Between two cross beams of a heavy cart's frame, a lengthwise web must hold up the deck under a foot load of 37 kN and tie the beams together. Take the back of the first beam as datum: it is a rolled channel 200 deep, 75 wide and 11 thick that opens toward the web, with flanges that thicken toward its root, and the flat back of the second beam stands at 575 mm. The deck lies on top, level with both beams, cables run alongside 50 mm below it and need tying, the floor clearance leaves 390 mm of height, and the yearly need is 150.

The web is a flat 10 mm plate of S235, as deep as the beams at 200 mm, so it can be welded to the whole of the second beam's back.

At the first beam the plate continues into the channel as a tongue. It narrows by 3.2 mm a side toward the root, as the flanges thicken. Their 11 mm is measured halfway out, so at a slope of 1 in 10 they are 14.2 mm thick at the root and 7.8 mm at the tips. That leaves the tongue 0.5 mm of play a side at the root and 3.7 mm at the tips, and the fillet welds along the flanges need a leg longer by that gap. Its corners are clipped by 12 mm to miss the root fillets. Without the tongue, the plate would meet only the flange tips and not the beam's web.

Taken as freely supported, the foot gives 37,000 × 575/4 = 5.3 kN m. That is about 91 MPa with the cable holes counted.

Those holes are three pairs, 10 mm wide and 24 mm apart. Each pair leaves a bridge for a cable tie at the cables' height. A laser cuts tongue, clips and holes together.

The model, in FreeCAD:

```python
"""Stringer."""

import FreeCAD as App
import Part
from FreeCAD import Vector

HEIGHT = 450
PLATE = 10
TOP = HEIGHT - PLATE  # underside of the deck
CROSS_SECTION = (200, 75, 11)  # rolled channels have tapered flanges and root fillets
FLANGE_TAPER = 0.1  # what reaches into a channel is cut to clear it
BAY = 575
SNIPE = 12
FIT_UP = 0.5
CROSS_Z = TOP - CROSS_SECTION[0] / 2
GROMMET_OFF = 50
CABLE_Z = CROSS_Z + GROMMET_OFF
TIE_HOLE, TIE_SPAN, TIE_END = 10, 24, 55


def tie_places(start, end):
    return [start + TIE_END, (start + end) / 2, end - TIE_END]


def tongue(deep, flange, wall):
    """What fills a channel whose back is on Y and whose top is on X; it narrows toward the web, as the flanges thicken."""
    inset, taper = wall + FIT_UP, FLANGE_TAPER * (flange - wall) / 2
    top, bottom = Vector(wall, -inset - taper, 0), Vector(wall, inset + taper - deep, 0)
    along_top = Vector(flange - wall, taper, 0).normalize()
    along_bottom = Vector(flange - wall, -taper, 0).normalize()
    return [
        Vector(flange, -inset, 0),
        top + along_top * SNIPE,
        top - Vector(0, SNIPE, 0),
        bottom + Vector(0, SNIPE, 0),
        bottom + along_bottom * SNIPE,
        Vector(flange, inset - deep, 0),
    ]


length = BAY
deep = CROSS_SECTION[0]

flange = CROSS_SECTION[1]
start, end = flange, length
outline = tongue(*CROSS_SECTION) + [
    Vector(start, -deep, 0),
    Vector(end, -deep, 0),
    Vector(end, 0, 0),
    Vector(start, 0, 0),
]
web = Part.Face(Part.makePolygon(outline + outline[:1])).extrude(Vector(0, 0, PLATE))

# bridges for cable ties
holes = [
    Part.makeCylinder(TIE_HOLE / 2, PLATE + 2, Vector(x, CABLE_Z - TOP + side * TIE_SPAN / 2, -1))
    for x in tie_places(start, end)
    for side in (-1, 1)
]

result = web.cut(holes)
Part.show(result)
```
